The wafer lift of a mask aligner is set by a long stainless screw that turns by hand and also slides lengthwise. This bearing guides its thin tail end.

- Screw tail: 3.94 mm in diameter. It slides 16 mm for every wafer, twelve wafers an hour, and turns slowly.
- Seat: a 10 mm hole through a 14 mm wall of an aluminium block. The bearing goes in from outside and ends flush there.
- A coil spring, 8.4 mm outside and of 0.5 mm wire, lies in the rest of the hole and pushes on the bearing's inner face with a few newtons. Pressed together, it still needs 6 mm of the hole.
- Side load: about 12 N, when a finger pushes sideways on the knob at the screw's other end.
- PFPE grease is allowed; the place is hard to reach once assembled.
- Make 40 a year.

A stainless screw sliding straight in aluminium would wear the hole, so it gets a bearing of CuSn12 bronze, turned from bar.

The outside is 10.04 mm for a 10 mm hole, and this press fit holds it without a flange or a screw. The inner end tapers by 0.4 mm a side over its last millimetre, so that it starts straight. The bore is 4 mm, which gives the tail 0.06 mm of play. Pressing closes the bore by less than the 0.04 mm of interference, and the screw still runs free.

The length is 6 mm. That leaves 8 mm of the wall's hole for the spring, which needs 6. The side load is then spread to 12 / (4 x 6) = 0.5 MPa, which is little for greased bronze. The inner face is still 9.2 mm across after the taper, and so carries the whole spring.

The part in FreeCAD (millimetres):

```python
"""Tail bush."""

import FreeCAD as App
import Part
from FreeCAD import Vector

LIFT_TAIL = 4
BUSH_D = 10
TAIL_BUSH_L = 6
BUSH_SEAT_D = BUSH_D + 0.04


def turned(profile):
    """Revolves corners (r, z) about z."""
    points = [Vector(r, 0, z) for r, z in profile]
    face = Part.Face(Part.makePolygon(points + points[:1]))
    return face.revolve(Vector(0, 0, 0), Vector(0, 0, 1), 360)


bore = LIFT_TAIL
length = TAIL_BUSH_L

seat = BUSH_SEAT_D / 2
piece = turned([(bore / 2 + 0.3, 0), (seat, 0), (seat, length - 1), (seat - 0.4, length), (bore / 2, length), (bore / 2, 0.3)])

result = piece
Part.show(result)
```
